An infrared receiver and a microphone sit behind the chest of a talking toy, and need a dark red cover that lets both work. The cover fills a hole 26.2 wide and 8.6 high (8.1 at its ends) in a 1.1 mm thick bib, and lies on the curved trunk behind it, whose own opening is 23.4 by 5.4 (5.0 at its ends) about the same centre. From that centre, the microphone is 6 mm across and on the axis, with its face about 3.3 mm behind the trunk's skin; the receiver looks out 7.4 mm to the left. The front should run flush with the bib. Dry rooms, children's fingers, 100,000 a year.

Polycarbonate can be tinted dark red and still pass infrared, and it stands knocks, so I mould the window in it. At 26 by 8 it drops into the bib's hole with 0.05 to 0.3 of gap, and laps the trunk's opening by 1.3 to 1.5 all round. That lap is the cement's seat.

Front and back follow the chest's curve, the front flush with the bib, which leaves about 1.15 of thickness. In front of the receiver the window stays plain.

Sound needs a real hole. A 2.6 port runs through the middle and on through a tube behind it, just under 5 across, which ends 0.1 short of the microphone. It leads the voice to the capsule and keeps much of the trunk's gear noise out. The tube tapers inward and lies along the mould's pull, so port and tube need no slide.

The part in CadQuery (millimetres):

```python
"""Chest window, in the toy's own frame: x is its left, y runs toward its tail, z is up.
The centre of the openings lies at x = 0, z = 56, where the trunk's skin is at about y = 1.1."""

import math
import cadquery as cq

# y, z, wide, long, high, full, top, bottom, widen, swell, taper
TRUNK = ((71, 50, 24.8, 44, 29, 2.7, 2.55, 2.7, 0.05, 0.04, -0.23),  # barrel and rump
         (22, 60.5, 23, 20.5, 22, 2.7, 2.2, 2.8, 0, -0.16, 0))  # chest
BLEND = 7
BOSS_DRAFT = 0.6
PARTING_DRAFT = 1.7
SEAM = 0.1
FAR = 48  # beyond every shell's side
BIB_T = 1.1
WINDOW_W = 26
WINDOW_Z = (52, 60)
MIC_PORT = 2.6
CHEST_Y = 6.6
MIC_H = 2.2


def slope(angle):
    return math.tan(math.radians(angle))


def height_over(x, y, z):
    """Roughly how far a point lies outside the trunk. The first term returned is the draft at the parting."""
    total = 0
    for ly, lz, wide, long, high, full, top, bottom, widen, swell, taper in TRUNK:
        along, up = (y - ly) / long, (z - lz) / high
        across = x / wide / math.exp(widen * math.tanh(up) + swell * math.tanh(along))
        along /= math.exp(taper * math.tanh(up))
        end = top if up > 0 else bottom
        reach = ((abs(across) ** full + abs(along) ** full) ** (end / full) + abs(up) ** end) ** (1 / end)
        total += math.exp((1 - reach) * min(long, high) / BLEND)
    return slope(PARTING_DRAFT) * x - BLEND * math.log(total)


def meet(start, end):
    """Where the line from a point inside to a point outside passes through the trunk's skin, and the skin's normal there."""
    for _ in range(22):
        middle = [(a + b) / 2 for a, b in zip(start, end)]
        start, end = (middle, end) if height_over(*middle) < 0 else (start, middle)
    nudges = [[v + 0.01 * (i == k) for i, v in enumerate(start)] for k in range(3)]
    here = height_over(*start)
    return cq.Vector(*start), cq.Vector(*[height_over(*p) - here for p in nudges]).normalized()


def sections():
    """A fan of sections over the trunk's left side, each running a little past the parting."""
    count, past = 61, 1.2
    ys = [k[0] + s * k[3] for k in TRUNK for s in (-1, 1)]
    zs = [k[1] + s * k[4] for k in TRUNK for s in (-1, 1)]
    middle = 0, (min(ys) + max(ys)) / 2, (min(zs) + max(zs)) / 2
    size = max(k[2] for k in TRUNK), max(ys) - middle[1], max(zs) - middle[2]
    steps = [past * (2 * k / (count - 1) - 1) for k in range(count)]
    rays = [[[v / (1 + s * s + t * t) for v in (1 - s * s - t * t, 2 * s, 2 * t)] for t in steps] for s in steps]
    return cq.Vector(*middle), [[meet(middle, [m + 2 * h * v for m, h, v in zip(middle, size, ray)]) for ray in row] for row in rays]


MIDDLE, ROWS = sections()


def skin(inset=0, start=0):
    """The trunk's left half from x = start, bounded by a surface through its sections; inset makes it smaller by an even wall."""
    points = [[p - normal * inset for p, normal in row] for row in ROWS]
    surface = cq.Face.makeSplineApprox(points, tol=0.03 * len(TRUNK) ** 0.7, minDeg=3)
    block = cq.Solid.makeBox(FAR - start, 200, 200, cq.Vector(start, MIDDLE.y - 100, MIDDLE.z - 100))
    return cq.Workplane(obj=min(block.split(surface).Solids(), key=lambda s: s.Volume()))


middle = sum(WINDOW_Z) / 2

blank = (
    cq.Workplane("XY", origin=(0, -30, WINDOW_Z[0]))
    .box(WINDOW_W / 2, 36, WINDOW_Z[1] - WINDOW_Z[0], centered=False)
    .cut(skin(-SEAM / 2, -1))
)

# sound tube
tube_r = (MIC_PORT + 2.2) / 2
tube_front, tube_end = -3, CHEST_Y - MIC_H - SEAM
tube = (
    cq.Workplane("YZ", origin=(0, 0, middle))
    .polyline([
        (tube_front, 0),
        (tube_front, tube_r),
        (tube_end, tube_r - (tube_end - tube_front) * slope(BOSS_DRAFT)),
        (tube_end, 0),
    ])
    .close()
    .revolve(180, (0, 0, 0), (1, 0, 0))
)

mic_port = (
    cq.Workplane("XZ", origin=(0, CHEST_Y, middle))
    .circle(MIC_PORT / 2)
    .extrude(CHEST_Y + 5)
)

window = (
    blank.union(tube)
    .intersect(skin(-SEAM - BIB_T))
    .mirror("YZ", union=True)
    .cut(mic_port)
)

result = window
```
